Each robot wrist has two of these shafts, which makes 1,000 a year. Each passes torque between a mitre gear and a spur gear. Lengths run from the point where the mitre axes cross. The mating mitre wheel has 16 straight teeth of module 2.5. Two ball bearings of 15 × 32 × 9 mm start at 30 and 62 mm, with a spacer between them and a 0.5 mm shim before the first. A 3 mm ring follows, and then the spur gear's hub from 74 to 97 mm, bored 15 mm with a 5 mm keyway. The gear must come off for service from that end. Peak torque, losses included, is 15.4 N m at 3,500 rpm, both ways, in grease.

The mitre teeth and the shaft are one piece, because a separate gear would leave little metal round a 15 mm bore. I turn it from 16MnCr5, mill the teeth and the keyseat, harden the teeth and grind the seats.

Behind the teeth a 20 mm collar ends at 29.5 mm and carries the shim, which sets the backlash. Two seats then take bearings, spacer, ring and gear. The first measures 15.012 mm, which suits the bearings, and ends at 72 mm, under the ring. The gear's 15 mm bore would stick on that size: the gear would not slide off for service, and could keep the end screw's pull from the row. From 72 mm to the end the shaft therefore measures 14.98 mm, which gives the gear 0.02 mm of play.

In a plain corner at the collar, the grinding wheel's radius would hold the shim, bored 15.1 mm, off the collar. The wheel therefore runs out in a groove 2 mm wide and 0.2 mm deep in the seat, right against the collar. The groove reaches 1.5 mm under the first bearing, which keeps 7.5 mm of its 9 mm on the seat.

The shaft ends at 96.5 mm, 0.5 mm inside the gear's hub. A washer under an M6 end screw therefore presses on the hub, and clamps the whole row against the collar.

The keyseat takes a 5 × 5 × 20 key. At peak torque it carries 15.4 / 0.0075 = 2,050 N on 15 × 2 mm, or 68 MPa. Its floor lies 4.5 mm from the axis, which leaves 1.5 mm beside the M6 thread.

The model, in CadQuery:

```python
"""Cross shaft."""

import math
import cadquery as cq

LEAD_IN = 0.5
SLIP = 0.02  # off a shaft in a keyed hub
TIGHT = 0.012  # m5 or N6 at a bearing ring that turns; a ring that stands sits in a seat of its own size
BACKLASH = 0.05  # modules off each tooth: 0.25 mm in the mitre mesh, of which the quench and the centres take half at most
SHIM = 0.5  # behind each mitre wheel; chosen at assembly to set its backlash
PRESSURE_ANGLE = 20
ROOT_HALF = math.sqrt(0.5)


def flank(module, teeth, backlash=BACKLASH):
    """One side of an involute tooth gap: (radius, half angle) at the root, where the involute starts, halfway, and past the tip."""
    pitch_r = module * teeth / 2
    base_r, root_r, top_r = pitch_r * math.cos(math.radians(PRESSURE_ANGLE)), pitch_r - 1.25 * module, pitch_r + 1.15 * module

    def involute(r):
        angle = math.acos(min(1, base_r / r))
        return math.tan(angle) - angle

    low = max(base_r, root_r + 0.3 * module)
    return [(r, math.pi / 2 / teeth + backlash / teeth + involute(r) - involute(pitch_r)) for r in (root_r, low, (low + top_r) / 2, top_r)]


def tooth_gap(left, right):
    return cq.Wire.assembleEdges([
        cq.Edge.makeLine(left[0], left[1]),
        cq.Edge.makeThreePointArc(left[1], left[2], left[3]),
        cq.Edge.makeLine(left[3], right[3]),
        cq.Edge.makeThreePointArc(right[3], right[2], right[1]),
        cq.Edge.makeLine(right[1], right[0]),
        cq.Edge.makeLine(right[0], left[0]),
    ])


# Straight mitre teeth with the apex at the origin; the wheel lies between z = front and back
MODULE, TEETH, FRONT, BACK = 2.5, 16, 15, 23
CONE = MODULE * TEETH * ROOT_HALF


def side(sign, size):
    """A flank of the gap that lies on +x, on the back cone, scaled from the apex."""
    points = [(r * math.cos(a) - CONE, sign * r * math.sin(a)) for r, a in flank(MODULE, TEETH / ROOT_HALF)]
    return [cq.Vector((CONE + h) * ROOT_HALF, y, (CONE - h) * ROOT_HALF) * size for h, y in points]


GEAR_FACE = 82
SIDE_BEARINGS = (30, 62)
GEAR_HUB_Z = 74
COLLAR_END, GEAR_SEAT_Z = SIDE_BEARINGS[0] - SHIM, GEAR_HUB_Z - 2  # the gear's seat starts under the ring
RELIEF_WIDTH, RELIEF_DEPTH = 2, 0.2  # of the groove at the collar in which the grinding wheel runs out
SHAFT_END = GEAR_FACE + 15 - 0.5

# The tip cone, a narrow land and the back cone
slope, land = (CONE + MODULE) / (CONE - MODULE), (CONE + MODULE) * ROOT_HALF - 0.3
heel = CONE / ROOT_HALF

bearing_r = (15 + TIGHT) / 2
relief_r = bearing_r - RELIEF_DEPTH
gear_r = (15 - SLIP) / 2

shaft = (
    cq.Workplane("XZ")
    .polyline([
        (0, FRONT),
        (FRONT * slope, FRONT),
        (land, land / slope),
        (land, heel - land),
        (heel - BACK, BACK),
        (10, BACK),
        (10, COLLAR_END - LEAD_IN),
        (10 - LEAD_IN, COLLAR_END),
        (relief_r, COLLAR_END),
        (relief_r, COLLAR_END + RELIEF_WIDTH),
        (bearing_r, COLLAR_END + RELIEF_WIDTH),
        (bearing_r, GEAR_SEAT_Z),
        (gear_r, GEAR_SEAT_Z),
        (gear_r, SHAFT_END - LEAD_IN),
        (gear_r - LEAD_IN, SHAFT_END),
        (0, SHAFT_END),
    ])
    .close()
    .revolve(360, (0, 0, 0), (0, 1, 0))
)

# Mitre teeth
gap = cq.Solid.makeLoft([tooth_gap(side(-1, size), side(1, size)) for size in (0.6, 1.08)], True)
for k in range(TEETH):
    shaft = shaft.cut(cq.Workplane(obj=gap.rotate(cq.Vector(0, 0, 0), cq.Vector(0, 0, 1), 360 * (k + 0.5) / TEETH)))

# A round-ended slot along z, on the +x side
KEY_LENGTH, KEY_WIDTH, KEY_DEPTH = 20, 5, 3
keyseat = (
    cq.Workplane("YZ", origin=(15 / 2 - KEY_DEPTH, 0, GEAR_HUB_Z + 1 + KEY_LENGTH / 2))
    .slot2D(KEY_LENGTH, KEY_WIDTH, 90)
    .extrude(KEY_DEPTH + 0.2)
)

# Blind M6 thread in the end
THREAD_D, DRILL_D, THREAD_DEPTH, DRILL_DEPTH = 6, 5, 16, 18
point = DRILL_D / 2 * math.tan(math.radians(31))
thread = (
    cq.Workplane("XZ", origin=(0, 0, SHAFT_END))
    .polyline([
        (0, -DRILL_DEPTH - point),
        (DRILL_D / 2, -DRILL_DEPTH),
        (DRILL_D / 2, -THREAD_DEPTH),
        (THREAD_D / 2, -THREAD_DEPTH),
        (THREAD_D / 2, 0.2),
        (0, 0.2),
    ])
    .close()
    .revolve(360, (0, 0, 0), (0, 1, 0))
)

result = shaft.cut(keyseat).cut(thread)
```
